A linear carriage grips two rods between two rows of rollers. This part carries a roller of the row that takes out the play.

Requirements, with heights from the roller's lower face:
- Move the roller 0.5 mm toward or away from its rod, and hold it there while it is locked. Both are done from above.
- Roller: bore 12, 19 high, hub 21 across inside a turning ring.
- Spacer ring, bore 12.2, from 19 to 22.5.
- Carriage: a Ø10 hole from 22.5 to 36.5, opening into a Ø36 well.
- In the well, an M10 washer 2 thick and a lock nut 11.4 high, 16 across flats.
- Nothing above 52.5, where tooling lies; 6.5 free below the roller.
- Loads: 1.9 kN sideways, 730 N along the axis at 24 from it.
- Yearly need: 900.

An eccentric in one piece does the job with the fewest parts. The roller sits on an 11.97 mm seat; the journal in the carriage, 9.97 mm, is 0.5 mm off that axis. Half a turn moves the roller through the whole 1 mm.

The seat ends at 22 mm, 0.5 below the carriage, so the spacer takes the clamping force, not the step. The thread begins at 36.5, level with the well's floor, and the pin ends at 51.5, 1 mm under the tooling.

A 5 mm hexagon socket in the upper end takes a key, passed through the box spanner that tightens the nut. Against the roller the key has little to hold, even at full load: 1,900 N × 0.5 mm = 1 Nm. Most of its load is the friction of the nut's thread.

I turn the pin from 42CrMo4 hexagon bar, with journal and thread cut in offset jaws, then broach the socket. The 18 mm head stays within the 21 mm hub.

The model, in CadQuery:

```python
"""Adjusting pin. An eccentric stud, about its roller's axis. One key sets it and holds it, through the box spanner that tightens its nut."""

from math import cos, radians, tan
import cadquery as cq

SLIP = 0.03  # off the shaft of a locating fit
ROLLER_BORE = 12
PIN_AF, PIN_HEAD, PIN_THREAD, PIN_RELIEF_D, PIN_RELIEF_W = 18, 4, 10, 7.8, 2.5
ADJUSTING_PIN_SEAT, ADJUSTING_PIN_SHANK, ADJUSTING_PIN_L, PIN_SOCKET_AF, PIN_SOCKET_DEPTH = 22, 34, 51.5, 5, 5
JOURNAL_D, ECCENTRIC, SEAT_LEAD_IN = PIN_THREAD, 0.5, 0.3  # the adjusting pin turns on a journal that is off its roller's axis


def revolved(points):
    """A round piece about z, from half its section as (radius, z)."""
    return cq.Workplane("XZ").polyline(points).close().revolve(360, (0, 0), (0, 1))


def drilled_hole(d, depth):
    return revolved([(0, 0), (d / 2, 0), (d / 2, -depth), (0, -depth - d / 2 / tan(radians(59)))])


def across_corners(af):
    """Diameter over the corners of a hexagon, from its width across flats."""
    return af / cos(radians(30))


def pin_head():
    """Lies under z = 0."""
    return cq.Workplane("XY").polygon(6, across_corners(PIN_AF)).extrude(-PIN_HEAD)


def threaded_end(shank, length):
    """Relief and thread of a roller pin, as (radius, z)."""
    thread, relief = PIN_THREAD / 2, PIN_RELIEF_D / 2
    return [(relief, shank), (relief, shank + PIN_RELIEF_W), (thread, shank + PIN_RELIEF_W), (thread, length - 1), (thread - 1, length), (0, length)]


r, journal, step, aside = (ROLLER_BORE - SLIP) / 2, (JOURNAL_D - SLIP) / 2, ADJUSTING_PIN_SEAT, (-ECCENTRIC, 0, 0)
seat = revolved([(0, 0), (r, 0), (r, step - SEAT_LEAD_IN), (r - SEAT_LEAD_IN, step), (0, step)])
stud = revolved([(0, step), (journal, step), (journal, ADJUSTING_PIN_SHANK), *threaded_end(ADJUSTING_PIN_SHANK, ADJUSTING_PIN_L)])
socket = (
    cq.Workplane("XY", origin=(-ECCENTRIC, 0, ADJUSTING_PIN_L))
    .polygon(6, across_corners(PIN_SOCKET_AF))
    .extrude(-PIN_SOCKET_DEPTH)
)
chip_room = drilled_hole(PIN_SOCKET_AF, PIN_SOCKET_DEPTH + 1.5).translate((-ECCENTRIC, 0, ADJUSTING_PIN_L))

result = pin_head().union(seat).union(stud.translate(aside)).cut(socket).cut(chip_room)
```
